A 20 mm square slotted mast passes through the top wall of a frame channel, and one of these on each of two opposite faces ties it to that wall from below. Take the corner where the mast's face meets the wall's underside as datum. Two M3 countersunk screws come down through the wall, 15.97 mm out from the mast and 6.92 mm either side of its centre line, and reach 4.7 mm below the wall. An M4 x 10 screw goes into a nut in the mast's slot, whose thread lies 0.6 to 5.6 mm inside the face. The channel is 33.5 mm wide inside and 35.8 mm deep. A bump at walking pace puts about 130 N between mast and frame. Four a year are enough.

Two flat faces at a right angle, with three holes: that is a slice of extruded angle. I saw it from 25 x 25 x 5 mm section in 6063-T6 and drill it in a jig.

The 5 mm leg does two jobs. Tapped M3, it uses all 4.7 mm that the deck-side screws offer, so no loose nuts have to be held inside the channel. Under the M4 screw it leaves 5 mm of the 10 mm to enter the slot, 4.4 mm of it in the nut's thread.

The length is 24 mm. That leaves 5 mm beside each M3 hole's axis and goes between the flanges with 4.7 mm to spare on each side.

The M4 hole is 4.5 mm, 16 mm down the leg, so the button head clears the inner corner. The 130 N is shared by two angles and four M3 screws, a light load for them.

CAD program (FreeCAD, mm):

```python
"""Mast angle, drawn upside down: z points down the mast from the underside of the channel's web. Its heel lies along x. The leg along +y is screwed to the channel's web, the leg along +z to the mast."""

from math import cos, radians
import FreeCAD as App
import Part
from FreeCAD import Vector

CLEAR = {2.5: 2.9, 3: 3.4, 4: 4.5, 5: 5.5}  # clearance holes by thread
PITCH = 19.05
HUB_CIRCLE = 19.56
NEAR = HUB_CIRCLE / 2 * cos(radians(45))
PROFILE = 20
ANGLE_LEG, ANGLE_T, ANGLE_LEN, ANGLE_SCREW_AT = 25, 5, 24, 16
ANGLE_HOLE_AT = PITCH + NEAR

corner = Vector(-ANGLE_LEN / 2, 0, 0)
part = Part.makeBox(ANGLE_LEN, ANGLE_LEG, ANGLE_T, corner)
part = part.fuse(Part.makeBox(ANGLE_LEN, ANGLE_T, ANGLE_LEG, corner)).removeSplitter()

for x in (-NEAR, NEAR):
    part = part.cut(Part.makeCylinder(3 / 2, ANGLE_T + 2, Vector(x, ANGLE_HOLE_AT - PROFILE / 2, -1)))
part = part.cut(Part.makeCylinder(CLEAR[4] / 2, ANGLE_T + 2, Vector(0, -1, ANGLE_SCREW_AT), Vector(0, 1, 0)))

result = part
Part.show(result)
```
